- Carries the pawl that holds a 10 kV switch closed. In the fused switch, three fingers also turn it when a fuse blows. It swings 5.5 degrees.
- Datum: the rear face of the front bearing plate, which is 5 mm thick with a 14.3 mm hole.
- Rear bearing: a 2 mm sheet with a 14.5 mm hole, its front face at 854 mm.
- A bulkhead at 122 to 125 mm has a 20.5 mm hole to pass.
- Pawl: centred at 40 mm. Fingers: at 274, 484 and 694 mm, 10 mm thick. All have bores of 20.2 mm and 4 mm cross pins; the pawl's pin stands at 45 degrees to the others.
- The fingers reach over live fuses and give about 225 mm of surface each. Live to earthed metal needs 240 mm.
- The latched pawl pushes with about 37 N m/0.06 m = 617 N.
- 400 a year, for both switches alike.

A finger alone falls 15 mm short of the 240 mm of creepage. I therefore make the shaft from pultruded glass-fibre rod. Even the front finger then has another 144 mm of insulating surface before the earthed bulkhead.

The rod is 20 mm thick over its whole 853 mm between the shoulders, so pawl and fingers slide on from the ends and it passes the bulkhead. Journals of 14 mm, 10 mm long, are turned on both ends. Their shoulders leave 1 mm of end play, and chamfers of 1.5 mm help them into the sheets.

The pawl's push bends the rod most. Without any help from the bulkhead that is 617 x 42.5/785 = 33 MPa, which is little for this material along its fibres.

Four cross holes of 4 mm take the pins. The switch without fuses leaves three of them empty, which saves a second kind of shaft.

The model, in build123d:

```python
"""Trip shaft. It lies along y, which runs to the rear; the brief's datum, the rear face of the front bearing plate, is at y = 46."""

from build123d import *

def row(count, pitch, middle=0):
    """Evenly spaced places about a middle."""
    return [middle + (k - (count - 1) / 2) * pitch for k in range(count)]


PIN_LEAD = 1.5
MV_D = 900
MV_POLE_Y, MV_POLE_PITCH = 530, 210
POLES = row(3, MV_POLE_PITCH, MV_POLE_Y)
FRONT_PLATE_Y = 41
PLATE_T = 5
PAWL_Y = 82
PAWL_T = 8
TRIP_SHAFT_D = 20
TRIP_JOURNAL = 14
TRIP_HUB = 36
TRIP_PIN_D = 4
PAWL_PIN_ANGLE = 45
TRIP_SHAFT_Y = (FRONT_PLATE_Y + PLATE_T + 0.5, MV_D - 0.5)
TRIP_JOURNAL_L = 10
CUT = Mode.SUBTRACT
X, Y, Z = Vector(1, 0, 0), Vector(0, 1, 0), Vector(0, 0, 1)


def facing(point, z_dir, x_dir=None):
    """A place at a point, with its z axis along z_dir."""
    z_dir = Vector(z_dir)
    return Location(Plane(origin=point, x_dir=x_dir or (Y if abs(z_dir.X) > 0.1 else X), z_dir=z_dir))


def holes(points, d, axis=Z, length=20, mode=CUT):
    """Round holes along an axis, each centred on its point."""
    with Locations(*[facing(p, axis) for p in points]):
        Cylinder(d / 2, length, mode=mode)


def trip_pins():
    """The place along the trip shaft and the way of each cross pin: the pawl's, then the fingers'."""
    return [(PAWL_Y + PAWL_T / 2, X.rotate(Axis.Y, -PAWL_PIN_ANGLE)), *[(y, X) for y in POLES]]


near, far = TRIP_SHAFT_Y
with BuildPart() as part:
    holes([(0, (near + far) / 2, 0)], TRIP_SHAFT_D, Y, far - near, Mode.ADD)
    holes([(0, (near + far) / 2, 0)], TRIP_JOURNAL, Y, far - near + 2 * TRIP_JOURNAL_L, Mode.ADD)
    chamfer([e for e in part.edges().filter_by(GeomType.CIRCLE) if not near - 1 < e.center().Y < far + 1], PIN_LEAD)
    for y, way in trip_pins():
        holes([(0, y, 0)], TRIP_PIN_D, way, TRIP_HUB)

result = part.part
```
